On the left side of a compactor's frame, seen from the front, one bracket carries both the hoist arch and the electronics housing. It joins the underside of a 25 mm square steel tube that runs fore and aft.

Measure along the tube from the arch's middle, and down from the tube's underside.
- Two rubber mounts, 35 mm across, M8: 100 mm forward and 34.5 down; 106 mm rearward and 43.5 down. Their faces lie 22.5 mm inboard of the tube's inner side.
- Arch leg: 76 mm wide, 6 mm thick, two M8 bolts at ±19 mm, 33.5 down. It lies on your outboard side and rises past the tube. The bolt heads, 4.5 mm high, face the tube.

The arch pulls up with 900 N, half the hoist's proof load. The housing holds an 8 kg battery. Expect rain and vibration; 2,000 a year.

Two mounts and an arch need one upright face, and the tube needs a level one, so an angle bent from a single sheet does both. It is 5 mm S235, laser-cut, bent at 6 mm inner radius, welded to the tube and powder coated.

The upright is 250 mm long and drops lower at the rear, where the mount sits 9 mm deeper. All four holes are 9 mm for M8.

The arch has to rise between upright and tube, so a window 92 mm long cuts through the bend and part of the flange. That leaves 8 mm at each edge of the arch. Two stretches of bend, 158 mm in all, carry the load: 900 N × 20 mm / (158 × 5² / 6) = 27 MPa on average.

The flange stops 4.5 mm short of the tube's outer side, which leaves a ledge for the weld.

CAD program (CadQuery, mm):

```python
"""Left hanger, as seen from the machine's front.

The origin is on the ground at the machine's middle; x runs across, the front is at -y and z points up.
The tube's underside is at z = 367.5, its inner side at x = -150.5, and the arch's middle at y = 50.
"""

import math

import cadquery as cq

SIDES = (1, -1)
TUBE = 25
FRAME_Z = 380
FRAME_UNDER = FRAME_Z - TUBE / 2
SHEET, SHEET_R = 5, 6  # thickness and inner bend radius
HANGER_X, HANGER_OUT, HANGER_Y, HANGER_LOW, HANGER_WINDOW = 128, 171, (-70, 180), 316, (4, 96, 351, 149)  # window: y, y, z, x
ARCH_Y = 50
ARCH_BOLT = (19, 334)
RODS = [(-50, 333), (156, 324)]


HANGER_BEND = FRAME_UNDER - SHEET - SHEET_R  # where the upright leg ends


def hanger_leg():
    (y0, y1), (lobe_y, lobe_z) = HANGER_Y, RODS[1]
    leg = (
        cq.Workplane("YZ", origin=(HANGER_X, 0, 0))
        .polyline([(y0, HANGER_LOW), (lobe_y - 28, HANGER_LOW), (lobe_y - 16, lobe_z - 19), (y1, lobe_z - 19), (y1, HANGER_BEND), (y0, HANGER_BEND)])
        .close()
        .extrude(SHEET)
        .edges("|X")
        .filter(lambda e: e.Center().z < lobe_z)
        .fillet(14)
    )
    holes = (
        cq.Workplane("YZ", origin=(HANGER_X, 0, 0))
        .pushPoints([*RODS, *[(ARCH_Y + j * ARCH_BOLT[0], ARCH_BOLT[1]) for j in SIDES]])
        .circle(9 / 2)
        .extrude(SHEET)
    )
    return leg.cut(holes)


def make_right_hanger():
    inner = HANGER_X + SHEET + SHEET_R
    y0, y1, z, x = HANGER_WINDOW
    outer_mid = (SHEET + SHEET_R) * math.sqrt(0.5)
    inner_mid = SHEET_R * math.sqrt(0.5)
    # bend and top flange
    flange = (
        cq.Workplane("XZ", origin=(0, HANGER_Y[1], 0))
        .moveTo(HANGER_X, HANGER_BEND)
        .threePointArc((inner - outer_mid, HANGER_BEND + outer_mid), (inner, FRAME_UNDER))
        .lineTo(HANGER_OUT, FRAME_UNDER)
        .lineTo(HANGER_OUT, FRAME_UNDER - SHEET)
        .lineTo(inner, FRAME_UNDER - SHEET)
        .threePointArc((inner - inner_mid, HANGER_BEND + inner_mid), (HANGER_X + SHEET, HANGER_BEND))
        .close()
        .extrude(HANGER_Y[1] - HANGER_Y[0])
    )
    window = cq.Workplane("XY", origin=(HANGER_X, y0, z)).box(
        x - HANGER_X, y1 - y0, FRAME_UNDER - z, centered=False
    )
    return hanger_leg().union(flange).cut(window)


result = make_right_hanger().mirror("YZ")
```
